- Tube round a thermal camera on a robot's tilting head.
- Datum: where the tube's axis crosses the tilt axis; forward is the view. Sizes in mm.
- A hollow boss, 50 in diameter, comes in from the side along the tilt axis and ends 54 from the tube's axis. It carries the tube and brings in the leads.
- Front: a ring, 121.8 in diameter and 14 long, sits in the mouth, with its face at 110. The window's frame is fixed to it.
- The camera and its shelf reach back 140 from that face, within 52 of the axis. Behind them leave 80 free for a hand to plug the leads.
- Rear: a screw cap, M124 × 1.5, reaching 17 in, with an O-ring 3 to 6 from its shoulder.
- The head's column reaches out to 69 from the pan axis, which lies 158 to the side. Its hub, 62 in diameter round the tilt axis, reaches out to 77.
- 100 a year; IP65, heat, soot, hose water.

The front ring sets the bore at 122 mm, and a 4 mm wall makes the tube 130 mm across. That leaves 158 − 65 − 69 = 24 mm to the column's wall, and 158 − 65 − 77 = 16 mm to its hub, the nearest place.

The tube runs from 110 mm ahead of the tilt axis to 144 mm behind it. The camera's shelf ends at −30 and the cap at −127, so 97 mm stay free for plugging in the leads from the rear. The camera itself goes in from the front.

The rear mouth opens to 126.6 mm and narrows to a smooth 124.4 mm land ahead of the thread. The O-ring slides in without crossing sharp edges, and 3 mm of wall remain outside the thread.

A single 50.2 mm hole in the side takes the boss, which is welded in and reaches 7 mm past the inner wall. I choose 304 because it welds to boss and ring, and its polished face washes clean. The tube is turned from thick-walled stock.

The model, in build123d:

```python
"""Left housing."""

from build123d import *

HOUSING_D = 130
HOUSING_X = (-144, 110)
HOUSING_THREAD = (124, 1.5)
RING_LEAD = (2.2, 3)  # an O-ring's lead-in of 20 degrees: so much wider, and so long
ON = (Align.CENTER, Align.CENTER, Align.MIN)


def turned(profile, plane=Plane.XY, mode=Mode.ADD):
    """Revolves (diameter, z) corners about the plane's normal; a third number chamfers that corner."""
    corners, points = [Vector(p[0] / 2, p[1]) for p in profile], []
    for k, p in enumerate(profile):
        sides = (corners[k - 1], corners[(k + 1) % len(corners)])
        points += [corners[k] + (q - corners[k]).normalized() * p[2] for q in sides] if len(p) > 2 else [corners[k]]
    with BuildSketch(Plane(plane.origin, x_dir=plane.x_dir, z_dir=-plane.y_dir)) as half:
        Polygon(*points, align=None)
    revolve(half.sketch, Axis(plane.origin, plane.z_dir), mode=mode)


def rod(d, z0, z1, plane=Plane.XY, at=((0, 0),), mode=Mode.ADD):
    with Locations(plane.offset(z0)), Locations(*at):
        Cylinder(d / 2, z1 - z0, align=ON, mode=mode)


CAP_GROOVE, CAP_DEPTH = (RING_LEAD[1], RING_LEAD[1] + 3), 17  # from a screw cap's shoulder
SEAL_LAND, SEAT_DEPTH = CAP_GROOVE[1] + 0.5, CAP_DEPTH + 2


def cap_seat(d, z, way):
    """A tube's mouth at z, from there inward: a lead-in and a land for the cap's O-ring, then the thread."""
    wider, long = RING_LEAD
    return [(d + 0.4 + wider, z), (d + 0.4, z + way * long), (d + 0.4, z + way * SEAL_LAND), (d, z + way * SEAL_LAND), (d, z + way * SEAT_DEPTH)]


def housing_tube():
    """Along z, from the tilt axis; the boss enters on +x."""
    (rear, front), (d, _) = HOUSING_X, HOUSING_THREAD
    turned([(HOUSING_D, rear), (HOUSING_D, front), (122, front, 0.5), (122, rear + SEAT_DEPTH), *cap_seat(d, rear, 1)[::-1]])
    rod(50.2, 40, 70, Plane.YZ, mode=Mode.SUBTRACT)


with BuildPart() as tube:
    housing_tube()

result = tube.part
```
